This part closes the rear of a 110 mm spindle motor and takes all its connections within that diameter. It sits on a housing flange, 103.9 mm across, whose face lies 12 mm behind the body's end. In that face are M5 threads on a 90 mm circle at 0, 90, 180 and 270 degrees, water holes on 92 mm at 120 and 300 degrees, air on 90 mm at 150 degrees, and a 3 mm dowel standing out 3 mm on 92 mm at 75 degrees. Round each water and air hole the face has a recess 1.2 mm deep with a 1.5 mm O-ring, 8.5 mm across for water and 6.5 mm for air, which the cover has to press shut.

Outside come three G1/8 fittings and a size 20 socket with M3 screws on a 22 mm square. Inside, leads need a space 10 mm deep beyond the flange, and the earth wire an M4 screw. Water is at 3 bar, and the cover may reach 40 mm behind the body. Build rate: 2,000 a year.

Water passes beside live leads, so the seal comes first. The housing's O-rings seal each port against the cover's flat face, and one more ring keeps any leak there from the leads. A face groove, 77 mm inside, 2 mm wide and 1.15 mm deep, squeezes a 1.5 mm O-ring by 23% and lies inside the water and air ports and the M5 screws. To make sure that face closes, the skirt stops 0.2 mm short of the body.

The ports sit in a solid rim around a 71 mm cavity. Each G1/8 thread is cut 9 mm deep from the rear and keeps about 5 mm of wall outside. The water threads lie on a 90 mm circle and still meet the 5 mm holes on 92 mm. A hole over the dowel lets the cover close one way only.

The end wall is 12 mm thick, with a 20 mm opening and a seal recess for the socket, and the M4 earth thread inside. The cover reaches 34 mm behind the body. Aluminium 6061-T6 is light and turns and taps fast. It is nickel-plated, since an anodised skin would insulate the earth screw.

The part in build123d (millimetres):

```python
"""Rear cover."""

from collections import namedtuple
from math import cos, radians, sin, sqrt, tan
from build123d import *

Turned = namedtuple("Turned", "outside bore grooves recesses", defaults=((), ()))
Holes = namedtuple("Holes", "circle angles z way d depth tap seat lean", defaults=(0, 0, None, None, 0))
REARWARD = 1
FORWARD = -1
SQUARE, DIAGONAL = range(0, 360, 90), range(45, 360, 90)
M3 = (3, 0.5)
M4 = (4, 0.7)
M5_HEAD = (9, 5.3)
G_EIGHTH = (9.73, 0.907)  # ISO 228 G1/8
PRESS = 0.02
EDGE, SEAM_EDGE, LEAD_IN = 0.3, 0.15, 0.5
BODY_D = 110
FLANGE_L = 12
COVER_L = 34
PORT_CIRCLE = 90
REAR_CIRCLE = 92  # water holes and dowel
INLET = 300
OUTLET = 120
AIR = 150
WATER_D = 5
AIR_D = 3
SOCKET_SEAL = (24, 1.2)
PIN_D, DOWEL_L, DOWEL_SUNK, DOWEL_ANGLE = 3, 8, 5, 345
DOWEL_SEAT = Holes(REAR_CIRCLE, [DOWEL_ANGLE], 0, REARWARD, d=PIN_D - PRESS, depth=DOWEL_SUNK + 1)
DOWEL_HOLE = DOWEL_SEAT._replace(d=PIN_D + 0.2, depth=DOWEL_L - DOWEL_SUNK + 1)
HUB_L = 33
REAR_FLANGE_D = 104
HOUSING_L = HUB_L + FLANGE_L
COVER_SEAL = 77
LEADS = 270
HOUSING_DOWEL = DOWEL_SEAT._replace(angles=[DOWEL_ANGLE - 270], z=HOUSING_L, way=FORWARD)
SEAM = 0.2
CAVITY_D, CAVITY_L, COVER_GLAND_W, COVER_GLAND_DEEP = 71, 22, 2, 1.15
SOCKET_D, SOCKET_CIRCLE = 20, 22 * sqrt(2)  # size 20 flange socket, screws on a 22 square
COVER = Turned(
    outside=[(BODY_D, SEAM, SEAM_EDGE), (BODY_D, COVER_L, -1.5)],
    bore=[(REAR_FLANGE_D, SEAM, 0.8), (REAR_FLANGE_D, FLANGE_L), (CAVITY_D, FLANGE_L, LEAD_IN), (CAVITY_D, CAVITY_L),
          (SOCKET_D, CAVITY_L, 2), (SOCKET_D, COVER_L - SOCKET_SEAL[1]),
          (SOCKET_SEAL[0], COVER_L - SOCKET_SEAL[1]), (SOCKET_SEAL[0], COVER_L)])
COVER_SCREWS = Holes(PORT_CIRCLE, SQUARE, COVER_L, FORWARD, d=5.5, depth=COVER_L - FLANGE_L, seat=M5_HEAD)
WATER_PORTS = Holes(REAR_CIRCLE, (INLET, OUTLET), FLANGE_L, REARWARD, d=WATER_D, depth=11)
AIR_PORT = Holes(PORT_CIRCLE, [AIR], COVER_L, FORWARD, d=AIR_D, depth=COVER_L - FLANGE_L)
PORT_TAPS = Holes(PORT_CIRCLE, (INLET, OUTLET, AIR), COVER_L, FORWARD, d=8.8, depth=12, tap=(*G_EIGHTH, 9))
SOCKET_TAPS = Holes(SOCKET_CIRCLE, DIAGONAL, COVER_L, FORWARD, d=2.5, depth=9, tap=(*M3, 7.5))
EARTH_TAP = Holes(50, [LEADS], CAVITY_L, REARWARD, d=3.3, depth=10, tap=(*M4, 8.5))
COVER_LOCATOR = DOWEL_HOLE._replace(angles=HOUSING_DOWEL.angles, z=FLANGE_L)
UP = (Align.CENTER, Align.CENTER, Align.MIN)


def polar(circle, angle, z=0):
    return Vector(circle / 2 * cos(radians(angle)), circle / 2 * sin(radians(angle)), z)


def mouths(holes):
    """A plane at the mouth of each hole, looking into it."""
    slope = tan(radians(holes.lean)) if holes.way else 1
    return [Plane(polar(holes.circle, a, holes.z), z_dir=polar(-2 * slope, a, holes.way)) for a in holes.angles]


def half_section(shape):
    corners = shape.outside + shape.bore[::-1]
    with BuildSketch(Plane.XZ, mode=Mode.PRIVATE) as section:
        Polygon(*[(d / 2, z) for d, z, *_ in corners], align=None)
        for d, z, edge in [c for c in corners if any(c[2:])]:
            corner = section.vertices().sort_by_distance((d / 2, z, 0))[0]
            (chamfer if edge > 0 else fillet)(corner, abs(edge))
        for grooves, side in ((shape.grooves, Align.MIN), (shape.recesses, Align.MAX)):
            for d, z, width in grooves:
                with Locations((d / 2, z)):
                    Rectangle(d / 2, width, align=(side, Align.MIN), mode=Mode.SUBTRACT)
    return section.sketch


def drill(*patterns):
    for holes in patterns:
        with Locations(*mouths(holes)):
            for d, *_, depth in filter(None, [holes.d and (holes.d, holes.depth), holes.tap, holes.seat]):
                Cylinder(d / 2, depth, align=UP, mode=Mode.SUBTRACT)


with BuildPart() as cover:
    revolve(half_section(COVER), Axis.Z)
    with BuildSketch(Plane.XY.offset(FLANGE_L)):
        Circle(COVER_SEAL / 2 + COVER_GLAND_W)
        Circle(COVER_SEAL / 2, mode=Mode.SUBTRACT)
    extrude(amount=COVER_GLAND_DEEP, mode=Mode.SUBTRACT)
    drill(COVER_SCREWS)
    chamfer(cover.edges().group_by(Axis.Z)[-1].group_by(SortBy.LENGTH)[0], EDGE)
    drill(WATER_PORTS, AIR_PORT, PORT_TAPS, SOCKET_TAPS, EARTH_TAP, COVER_LOCATOR)

result = cover.part
```
